Where a servo's lead leaves the case, something must close the opening against dust, keep the wires off its edges and grip them when the lead is tugged. The opening is 6.4 mm wide at the top, 6.67 mm wide at the bottom and 2.6 mm high in a 1.1 mm wall, open at the bottom until a cover closes it, with 0.8 mm of free room round it inside and a circuit board 2.28 mm in from the wall's outer face. Three wires, each 1.1 mm across, lie side by side at 1.15 mm pitch; 100,000 servos a year take one each.

Closing the opening and gripping the wires both call for squeeze, so the part is moulded in NBR rubber.

The neck is 6.9 x 3.1 mm, 0.5 mm more than the opening's height and its width at the top, and still 0.23 mm more than its width at the bottom. When the cover shuts, the height is compressed by a sixth, which closes the gap and presses the rubber onto the wires. The wires share one slot, 0.9 mm high for 1.1 mm insulation, so they are gripped even before that.

Flanges 0.9 mm thick stand 1.2 mm apart on either side of the wall and take the pull of the lead. They overlap the opening by 0.6 mm, narrowing to 0.46 mm at the sides where it is widest, inside the free room, and the inner one stops 0.2 mm short of the board. Outside, a tapered sleeve 1.5 mm long keeps the wires from bending sharply at the wall. The mould parts along the middle, and a side core forms the slot.

CAD program (FreeCAD, mm):

```python
"""Grommet."""

import math

import FreeCAD as App
import Part
from FreeCAD import Vector

WALL = 1.1
NOTCH_W = 6.4
NOTCH_H = 2.6
WIRE_D = 1.1
WIRE_PITCH = 1.15
FLANGE, FLANGE_T, SLEEVE_L = 0.6, 0.9, 1.5
NECK_SQUEEZE, WIRE_SLOT = 0.5, WIRE_D - 0.2  # the notch squeezes the rubber by a sixth, and the rubber grips the lead


def rounded_rectangle(width, height, radius, z):
    """Closed wire, centred on the Z axis."""
    x, y = width / 2, height / 2
    a, b = x - radius, y - radius
    up = Vector(0, 0, 1)
    return Part.Wire([
        Part.makeLine(Vector(-a, -y, z), Vector(a, -y, z)),
        Part.makeCircle(radius, Vector(a, -b, z), up, 270, 360),
        Part.makeLine(Vector(x, -b, z), Vector(x, b, z)),
        Part.makeCircle(radius, Vector(a, b, z), up, 0, 90),
        Part.makeLine(Vector(a, y, z), Vector(-a, y, z)),
        Part.makeCircle(radius, Vector(-a, b, z), up, 90, 180),
        Part.makeLine(Vector(-x, b, z), Vector(-x, -b, z)),
        Part.makeCircle(radius, Vector(-a, -b, z), up, 180, 270),
    ])


# Drawn along Z, then turned to run along X
flanges = [
    Part.Face(rounded_rectangle(NOTCH_W + 2 * FLANGE, NOTCH_H + 2 * FLANGE, 0.6, z)).extrude(Vector(0, 0, FLANGE_T))
    for z in (-FLANGE_T - 0.05, WALL + 0.05)
]

neck = Part.Face(
    rounded_rectangle(NOTCH_W + NECK_SQUEEZE, NOTCH_H + NECK_SQUEEZE, 0.3, -0.05)
).extrude(Vector(0, 0, WALL + 0.1))

sleeve_w, sleeve_h, sleeve_r = NOTCH_W - 0.6, NOTCH_H + 0.2, 1
sleeve_z = -FLANGE_T - 0.05
inset = SLEEVE_L * math.tan(math.radians(4))
sleeve = Part.makeLoft([
    rounded_rectangle(sleeve_w - 2 * inset, sleeve_h - 2 * inset, sleeve_r - inset, sleeve_z - SLEEVE_L),
    rounded_rectangle(sleeve_w, sleeve_h, sleeve_r, sleeve_z),
], True, True)

r = WIRE_SLOT / 2
cut_l = 2 * FLANGE_T + SLEEVE_L
slot = Part.Face(Part.Wire([
    Part.makeLine(Vector(-WIRE_PITCH, -r, -cut_l), Vector(WIRE_PITCH, -r, -cut_l)),
    Part.Arc(
        Vector(WIRE_PITCH, -r, -cut_l), Vector(WIRE_PITCH + r, 0, -cut_l), Vector(WIRE_PITCH, r, -cut_l)
    ).toShape(),
    Part.makeLine(Vector(WIRE_PITCH, r, -cut_l), Vector(-WIRE_PITCH, r, -cut_l)),
    Part.Arc(
        Vector(-WIRE_PITCH, r, -cut_l), Vector(-WIRE_PITCH - r, 0, -cut_l), Vector(-WIRE_PITCH, -r, -cut_l)
    ).toShape(),
])).extrude(Vector(0, 0, 2 * cut_l))

grommet = neck.multiFuse(flanges + [sleeve]).removeSplitter().cut(slot)

# X -> Y, Y -> Z, Z -> X
turn = App.Placement(Vector(0, 0, 0), App.Rotation(Vector(1, 1, 1), 120))
result = grommet.transformed(turn.toMatrix())
Part.show(result)
```
